Behind a servo motor's rear bracket sits its encoder, which needs a cover tight to IP55. Datum: shaft axis in the bracket's rear face, z rearwards, y up. The bracket is a 60 mm square with corners cut back to 19.5, plus an ear 24 mm wide up to y 40.5. It has M3 threads at (−15.5, 26) and quarter turns, and a 2.2 mm hole, 2 deep, at (28, 11.8). A rubber ring, 3 wide and 1 thick, seals the joint. Inside are a 44 mm board and a socket reaching z 24.95; feet extend to radius 23.1. A 6 mm lead enters from above at z 16, its 8.8 × 3.2 mm plug already on, and must withstand pulling; a steel strip 15 × 5 mm with holes 10.2 apart is available to grip it. A rubber bush on the lead, with a 10.3 mm neck for a 2 mm wall, is glued into the hole where the lead enters. The cover may be 41 mm long. We make 60,000 a year.

Glass-filled, flame-retardant PBT is moulded with 2 mm walls and 1.5 degrees of draft. The cup is 27.5 mm long and leaves 0.55 mm over the socket. Its room is an octagon, 26 mm to the flats and 23.6 to the diagonals: that clears the feet inside and, outside, leaves nearly 0.5 mm between the root fillet and the M3 heads. A hump on top makes space for the lead.

The 4 mm flange follows the bracket's outline. A recess 0.8 mm deep presses the rubber ring by a fifth, and a peg at (28, 11.8) lets the cover on one way only.

A side slide forms the 9.6 mm lead hole; the plug measures 9.3 mm across its corners and passes. The bush then fills the hole, squeezed by 0.35 mm a side, and seals it round the lead. Inside, two bosses for the strip's screws flank a cradle. The gap is 4.8 mm, so the 6 mm jacket is squeezed by a fifth and a pull stops there, before it reaches the plug.

CAD program (CadQuery, mm):

```python
"""Encoder cover. Under its bush, the lead lies on a cradle between the two bosses of its clamp.

z counts from the motor's mounting face: the bracket's rear face, the brief's datum, lies at z = 69.
"""

import math
import cadquery as cq

SIDE = 60
MOUNT_CIRCLE = 70
DRAFT = 1.5  # outer walls of castings and covers
GASKET_GAP = 0.8
CLEARANCE = {2: 2.4, 2.5: 2.9, 3: 3.4}
RELIEF_X = 19.5  # the corners are cut back to here, for the mounting screws
EAR_R = 1.5
MOTOR_L = 69
BODY_L = 96.5
EAR_HOLE = (15.5, 26)
RIB_DRAFT = 1
PEG = (2, 1.5)
ROOM_FLAT = 26
ROOM_DIAGONAL = 23.6
HUMP_HALF = 8
HUMP_TOP = 36.5
HOOD_WALL = 2
HOOD_CORNER_R = 2
HOOD_END_R = 3
ROOT_FILLET = 0.6  # inside corners of mouldings
HOOD_FLANGE_T = 4
HOOD_RIM = 4
GASKET_W = 3
HOOD_THREAD = 3
HOOD_KEY_AT = (28, 11.8)  # a peg that lets the cover on one way only
BUSH_Z = 85
BUSH_HOLE_D = 9.6  # the lead's plug passes it
CLAMP_Y = 31.1
CLAMP_GAP = 4.8  # squeezes the jacket by a fifth
CLAMP_SCREW_X = 5.1
CLAMP_BOSS_W = 4.6
CLAMP_PILOT = (1.85, 11)
CRADLE_T = 1.6
HALF = SIDE / 2
HUMP_ROOF = HUMP_TOP + HOOD_WALL - (BUSH_Z - MOTOR_L) * math.tan(math.radians(DRAFT))
CLAMP_Z = BUSH_Z - CLAMP_GAP / 2


def polar(radius, angle):
    return radius * math.cos(math.radians(angle)), radius * math.sin(math.radians(angle))


def ring(radius, count, first):
    return [polar(radius, first + k * 360 / count) for k in range(count)]


def quarters(x, y):
    return [(x, y), (y, -x), (-x, -y), (-y, x)]


MOUNT_HOLES = ring(MOUNT_CIRCLE / 2, 4, 45)
HOOD_HOLES = quarters(-EAR_HOLE[0], EAR_HOLE[1])
CLAMP_HOLES = [(side * CLAMP_SCREW_X, CLAMP_Y) for side in (-1, 1)]


def outline(corners):
    """A sketch through corners (x, y) or (x, y, radius)."""
    turning = sum(a[0] * b[1] - a[1] * b[0] for a, b in zip(corners, corners[1:] + corners[:1]))
    points = [c[:2] for c in (corners if turning > 0 else corners[::-1])]
    sketch = cq.Sketch().polygon(points + points[:1])
    for x, y, radius in (c for c in corners if len(c) > 2):
        sketch = sketch.vertices(cq.selectors.NearestToPointSelector((x, y, 0))).fillet(radius).reset()
    return sketch


def body_corners(hump=False):
    """The body's section: a square with relieved corners, and the encoder outlet's ear on top."""
    relief_r = MOUNT_HOLES[0][0] - RELIEF_X
    first = [(RELIEF_X, HALF, EAR_R), (RELIEF_X, RELIEF_X, relief_r), (HALF, RELIEF_X, EAR_R)]
    corners = [(*quarters(x, y)[k], r) for k in range(4) for x, y, r in first]
    if hump:
        x, top, r = HUMP_HALF + HOOD_RIM, HUMP_TOP + HOOD_RIM, HOOD_CORNER_R + HOOD_WALL
        corners += [(-x, HALF, EAR_R), (-x, top, r), (x, top, r), (x, HALF, EAR_R)]
    return corners


def hood_corners(grow):
    """The room in the encoder cover, widened by grow."""
    flat, diagonal, hump = ROOM_FLAT + grow, (ROOM_DIAGONAL + grow) * math.sqrt(2), HUMP_HALF + grow
    r, hollow = HOOD_CORNER_R + grow, HOOD_RIM + 1 - grow
    right = [(hump, HUMP_TOP + grow, r), (hump, diagonal - hump, hollow), (flat, diagonal - flat, r), (flat, flat - diagonal, r), (diagonal - flat, -flat, r)]
    return right + [(-x, y, radius) for x, y, radius in reversed(right)]


def box_corners(x0, x1, y0, y1):
    return [(x0, y0), (x1, y0), (x1, y1), (x0, y1)]


def drafted(corners, z, height, angle=DRAFT):
    """An extrusion that narrows away from z; it hangs below z if height is negative."""
    return cq.Workplane("XY", origin=(0, 0, z)).placeSketch(outline(corners)).extrude(height, taper=angle)


def cones(points, z, bottom_r, top_r, height):
    """Drafted round posts that stand on z."""
    cone = cq.Solid.makeCone(bottom_r, top_r, height)
    return (
        cq.Workplane("XY", origin=(0, 0, z))
        .pushPoints(points)
        .eachpoint(lambda loc: cone.moved(loc), useLocalCoordinates=True)
    )


def hood_body(grow, end):
    """The encoder cover's drafted cup: its outside, or the room in it."""
    cup = drafted(hood_corners(grow), MOTOR_L, end - MOTOR_L)
    return cup.faces(">Z").edges().fillet(HOOD_END_R - HOOD_WALL + grow)


end, half = BODY_L - HOOD_WALL, CLAMP_BOSS_W / 2

cover = drafted(body_corners(hump=True), MOTOR_L, HOOD_FLANGE_T).union(hood_body(HOOD_WALL, BODY_L))
root = cover.faces("|Z").faces(">Z[1]").val().innerWires()[0].Edges()
cover = cover.newObject(root).fillet(ROOT_FILLET)
cover = cover.cut(hood_body(0, end))

for side in (1, -1):
    inner, wall = side * (CLAMP_SCREW_X - half), side * (HUMP_HALF + HOOD_WALL / 4)
    boss = [(inner, CLAMP_Y - half, half / 2), (wall, CLAMP_Y - half), (wall, CLAMP_Y + half), (inner, CLAMP_Y + half, half / 2)]
    cover = cover.union(drafted(boss, end, CLAMP_Z - end, RIB_DRAFT))
cradle = box_corners(-CLAMP_SCREW_X, CLAMP_SCREW_X, CLAMP_Y - CRADLE_T / 2, CLAMP_Y + CRADLE_T / 2)
cover = cover.union(drafted(cradle, end, CLAMP_Z + CLAMP_GAP - end, RIB_DRAFT))

pilot_r, pilot_depth = CLAMP_PILOT[0] / 2, CLAMP_PILOT[1]
pilot_end_r = pilot_r - pilot_depth * math.tan(math.radians(RIB_DRAFT / 2))
cover = cover.cut(cones(CLAMP_HOLES, CLAMP_Z, pilot_r, pilot_end_r, pilot_depth))

cover = cover.union(cones([HOOD_KEY_AT], MOTOR_L - PEG[1], PEG[0] / 2 - 0.1, PEG[0] / 2, PEG[1]))
cover = cover.cut(drafted(hood_corners(GASKET_W + 0.2), MOTOR_L, GASKET_GAP))

hole_r = CLEARANCE[HOOD_THREAD] / 2
cover = cover.cut(cones(HOOD_HOLES, MOTOR_L, hole_r, hole_r + 0.05, HOOD_FLANGE_T))

bush_hole = (
    cq.Workplane("XZ", origin=(0, HUMP_ROOF, BUSH_Z))
    .circle(BUSH_HOLE_D / 2)
    .extrude(3 * HOOD_WALL / 2, both=True)
)
cover = cover.cut(bush_hole)

result = cover
```
